The thumb of our prosthetic hand is bent by a small piston on an M3 × 0.5 stainless screw. This part puts the thread into the piston and keeps the piston from turning.

Take the centre of the piston as datum. The piston is 5.92 mm in diameter and slides in a 6 mm bore. It has a cross hole of 4.5 mm right through, in which the nut is fixed for good. On one side of the bore runs a channel 3.6 mm wide, its floor 4.6 mm from the datum; the other side is bore, broken only by a 2 mm slot for the position sensor's tang, so nothing may stand out there.

The screw pushes or pulls with up to 90 N and turns with up to 35 N mm. It is greased. One per hand, 100 a year.

One turned piece does both jobs: a 4.47 mm barrel for the thread, with a 3.2 mm lug on its end that runs in the channel. The lug reaches 4.4 mm from the centre, 0.2 mm short of the floor, and has 0.2 mm a side. At that radius the torque presses it with only about 8 N.

The piston is round, so a full-width barrel must end before the surface falls away. It keeps its full diameter only to 1.8 mm either side of the centre, where the piston's surface lies at 1.94 mm. Beyond that it tapers, and the plain end stops at 2.5 mm. Nothing then rubs in the bore.

Brass C360 runs well on the greased stainless screw. The outline is turned in one chucking and the M3 thread tapped across it in a jig. Retaining compound fills the 0.03 mm of play in the cross hole.

CAD program (CadQuery, mm):

```python
"""Piston nut. Its lug is at the top, and its thread runs along x."""

import cadquery as cq

SHAFT_D = 3
NUT_D = 4.5
NUT_PLAY = 0.03
NUT_HALF = 2.5
NUT_BODY = 1.8
NUT_LUG = (3.2, 4.4)

r, (lug, reach) = (NUT_D - NUT_PLAY) / 2, NUT_LUG
nut = (
    cq.Workplane("XZ")
    .polyline([(0, -NUT_HALF), (lug / 2 - 0.1, -NUT_HALF), (r, -NUT_BODY), (r, NUT_BODY), (lug / 2, NUT_HALF - 0.1), (lug / 2, reach), (0, reach)])
    .close()
    .revolve(360, (0, 0, 0), (0, 1, 0))
    .cut(cq.Workplane("YZ").circle(SHAFT_D / 2).extrude(NUT_D, both=True))
)

result = nut
```
